Design the magnet body of a spring-applied holding brake inside a servo motor. With current off, springs push a flat armature away from it; with current on, it pulls the armature back.

The pole face is z = 0. The armature is a 7.7 mm thick ring, 140 mm outside and 56 mm inside, and must be lifted across up to 0.45 mm. Six springs, 11 mm outside, press it with 224 N each at 20.3 mm length when the gap is 0.3 mm. The ring-shaped coil is 76.5 mm inside, 109.6 mm outside and 16.4 mm wide, and gives 980 ampere-turns cold. Its leads leave radially at 90°, at z 9.

The housing's wall is at z 25, with a 140.1 mm pilot bore. On a 125 mm circle, three M6 screws come from that wall at 30°, 150° and 270°, and at 315° the wall has a 4.2 mm hole, 4.5 mm deep, for a 4 x 10 mm dowel pressed into this body. Three M5 screws enter the pole face at 15°, 135° and 255°. A 55 mm bearing must pass through the middle. 6,000 a year.

Flux has to run through this body, and most of its faces are round, so it is turned from mild steel S235, then milled, drilled and zinc plated.

It is 140 mm outside, 25 mm long, with a 56 mm bore that lets the bearing through. The coil's groove runs from 38 to 55 mm radius, 17 mm deep. The floor behind it is 8 mm thick: at 38 mm radius that is 1,910 mm² of iron, close to the inner pole's 2,070 mm², so neither chokes the other. Lifting 1,340 N needs about 1.1 T in that pole.

Spring pockets are 11.5 mm wide and 20 mm deep, spaced by 60° on the 125 mm circle. They keep 1.75 mm of wall to the groove and to the outside. With a 0.3 mm gap the springs have their 20.3 mm.

A slot 7 mm wide and 12 mm deep is open to the pole face, so the coil can go in with its leads already joined.

CAD program (CadQuery, mm):

```python
"""Brake body. z = 0 is the pole face."""

import math
import cadquery as cq

LEAD_IN = 0.5
DRUM_WALL_Z = 182  # the housing's wall; this and BRAKE_Z, the pole face, are measured from the motor's mounting face, and differ by the body's length
BRAKE_D = 140
BRAKE_BORE = 56
BRAKE_Z = 157
BRAKE_GROOVE = (38, 55, 17)  # inner radius, outer radius, depth
BRAKE_PCD = 125
BRAKE_LEAD_SLOT = (7, 12)  # open to the pole face, so that the coil goes in with its leads spliced on: width, depth
BRAKE_DOWEL = (4, 10, 4)  # clocks the brake in the bracket: diameter, length, and how far it stands out
BRAKE_DOWEL_ANGLE = 315
POCKET = (11.5, 20)  # diameter, depth
SPRING_ANGLES = range(0, 360, 60)
BUSH_ANGLES = range(15, 360, 120)
MOUNT_ANGLES = range(30, 360, 120)


def polar(radius, degrees):
    return (radius * math.cos(math.radians(degrees)), radius * math.sin(math.radians(degrees)))


def circle_of(pcd, angles):
    return [polar(pcd / 2, a) for a in angles]


def slope(length, degrees):
    return length * math.tan(math.radians(degrees))


def section(points):
    return cq.Workplane("XZ").polyline(points).close()


def sleeve(outside, bore, z0, z1, edge=LEAD_IN):
    """The section of a ring with chamfered edges."""
    a, b = bore / 2, outside / 2
    return [(a + edge, z0), (b - edge, z0), (b, z0 + edge), (b, z1 - edge), (b - edge, z1), (a + edge, z1), (a, z1 - edge), (a, z0 + edge)]


def blind_hole(d, depth, pitch=0):
    """A drilled hole, with its point, down from z = 0. With a pitch it is tapped to that depth and drilled 3 pitches deeper."""
    core, floor = (d - pitch) / 2, depth + 3 * pitch
    thread = [(d / 2, -depth), (core, -depth)] if pitch else []
    profile = section([(0, 0), (d / 2, 0), *thread, (core, -floor), (0, -floor - slope(core, 31))])
    return profile.revolve(360, (0, 0), (0, 1))


BRAKE_DOWEL_AT = polar(BRAKE_PCD / 2, BRAKE_DOWEL_ANGLE)
BRAKE_L = DRUM_WALL_Z - BRAKE_Z
BRAKE_THREAD = 13
PLATE_THREAD = 10
DOWEL_DEPTH = BRAKE_DOWEL[1] - BRAKE_DOWEL[2] + 1.5
BUSH_PLACES = circle_of(BRAKE_PCD, BUSH_ANGLES)
SPRING_PLACES = circle_of(BRAKE_PCD, SPRING_ANGLES)
BRAKE_MOUNTS = circle_of(BRAKE_PCD, MOUNT_ANGLES)

inner, outer, deep = BRAKE_GROOVE
body = section(sleeve(BRAKE_D, BRAKE_BORE, 0, BRAKE_L)).revolve(360, (0, 0), (0, 1))
groove = section([(inner, 0), (outer, 0), (outer, deep), (inner, deep)]).revolve(360, (0, 0), (0, 1))
pockets = cq.Workplane("XY").pushPoints(SPRING_PLACES).circle(POCKET[0] / 2).extrude(POCKET[1])
body = body.cut(groove).cut(pockets)

bush_hole = blind_hole(5, PLATE_THREAD, 0.8).rotate((0, 0, 0), (1, 0, 0), 180)
for x, y in BUSH_PLACES:
    body = body.cut(bush_hole.translate((x, y, 0)))

mount_hole = blind_hole(6, BRAKE_THREAD, 1)
for x, y in BRAKE_MOUNTS:
    body = body.cut(mount_hole.translate((x, y, BRAKE_L)))

body = body.cut(blind_hole(BRAKE_DOWEL[0], DOWEL_DEPTH).translate((*BRAKE_DOWEL_AT, BRAKE_L)))

lead_slot = (
    cq.Workplane("XY")
    .center(0, BRAKE_D / 2)
    .rect(BRAKE_LEAD_SLOT[0], BRAKE_D - inner - outer)
    .extrude(BRAKE_LEAD_SLOT[1])
)
result = body.cut(lead_slot)
```
